At the foot of a vertical lift screw, a matched pair of angular-contact bearings, 22 mm outside and 14 mm high together, stands on a foot plate with an 18 mm hole under it. This part must hold the pair in line and keep it down when the screw is pushed up with 850 N. Measured from the screw's axis, the foot plate offers two M4 threads 6 mm behind and 20 mm to each side; a sheet front panel has its inner face 16 mm in front and needs two M3 fixing points there, 20 mm to each side and 6 mm above the foot plate. An upright stands 38 mm behind, and there are 60 mm of free height. We build 300 a year.

Downward load goes straight from the bearings into the foot plate, so this block only has to resist the upward push. It is a cap over the pair: a 22 mm bore, 13.98 mm deep from below, under a 4 mm lip with an 18 mm hole for the screw. The lip shears at 850 / (π x 22 x 4) = 3 MPa.

A bore 14 mm deep, the nominal height of the bearings, would not surely trap them: each ring of a matched pair may be up to 0.25 mm narrower than its nominal 7 mm, which leaves up to 0.5 mm of end play. So each pair is measured over the outer rings before its block is bored, and the bore's depth is set 0.01 to 0.03 mm less than that, so that the lip clamps them when the screws are tightened. The model takes the measured height as PAIR_H and bores 0.02 mm less: 13.98 mm for a pair of the full 14 mm, as drawn here, and 13.48 mm for the narrowest. Each block then stays with its own pair. Bore and underside must be square to each other, which one milling set-up in 6061-T6 gives; the bore is finished with a boring tool to 22 H7, as a reamer's tapered lead would keep the bearings off the lip. The model has it at 22.01 mm, the middle of H7.

Two M4 screws pass through the full 18 mm of height. They sit 6 mm behind the axis and 10 mm from the rear edge, so they carry up to 850 x 16 / 10 / 2 = 680 N each. The block is 52 mm wide to take them. Its front face lies 16 mm from the axis and has two M3 threads, 7 mm deep, so the panel screws straight on.

The model, in build123d:

```python
"""Bearing housing."""

from build123d import *

TOWER_FRONT = 6
SHEET = 2
SCREW_X = 24
HOUSING_BOLTS, HOUSING_H, THRUST_D, THRUST_W = [(30, -20), (30, 20)], 18, 22, 7  # a pair of 708 bearings, back to back
PAIR_H, PINCH = 2 * THRUST_W, 0.02  # enter each pair's height, measured over its outer rings; the lip clamps it by the pinch, 0.01 to 0.03
THRUST_SEAT = THRUST_D + 0.01  # H7, finished with a boring tool
PANEL_LOW = [(-20, 6), (20, 6)]
UP = (0, 0, 1)
DOWN = (0, 0, -1)
FRONT = (-1, 0, 0)
THREAD = {3: 0.5, 4: 0.7, 5: 0.8}
CLEAR = {3: 3.4, 4: 4.5, 5: 5.5}
CUT, ORIGIN = Mode.SUBTRACT, [(0, 0)]


def xy(points, z, at=(0, 0)):
    return [(at[0] + x, at[1] + y, z) for x, y in points]


def yz(points, x, at=0):
    return [(x, y, at + z) for y, z in points]


def seats(points, way=UP):
    return [Location(Plane(p, z_dir=way)) for p in points]


def block(x0, x1, y0, y1, z0, z1, mode=Mode.ADD):
    with Locations(((x0 + x1) / 2, (y0 + y1) / 2, (z0 + z1) / 2)):
        Box(abs(x1 - x0), abs(y1 - y0), abs(z1 - z0), mode=mode)


def bosses(points, way, d, length, mode=Mode.ADD):
    """Rounds that end at the points, where their faces look along way."""
    with Locations(*seats(points, way)):
        Cylinder(d / 2, length, align=(Align.CENTER, Align.CENTER, Align.MAX), mode=mode)


def holes(points, way, d, depth):
    bosses(points, way, d, depth, CUT)


def taps(points, way, m, depth):
    """Blind threads, with the tap drill three pitches deeper."""
    holes(points, way, m, depth)
    holes(points, way, m - THREAD[m], depth + 3 * THREAD[m])


with BuildPart() as p:
    block(TOWER_FRONT + SHEET - SCREW_X, 16, -26, 26, 0, HOUSING_H)
    holes(xy(ORIGIN, 0), DOWN, THRUST_SEAT, PAIR_H - PINCH)
    holes(xy(ORIGIN, 0), DOWN, 18, HOUSING_H)
    holes(xy(HOUSING_BOLTS, 0, (-SCREW_X, 0)), DOWN, CLEAR[4], HOUSING_H)
    taps(yz(PANEL_LOW, TOWER_FRONT + SHEET - SCREW_X), FRONT, 3, 7)

result = p.part
```
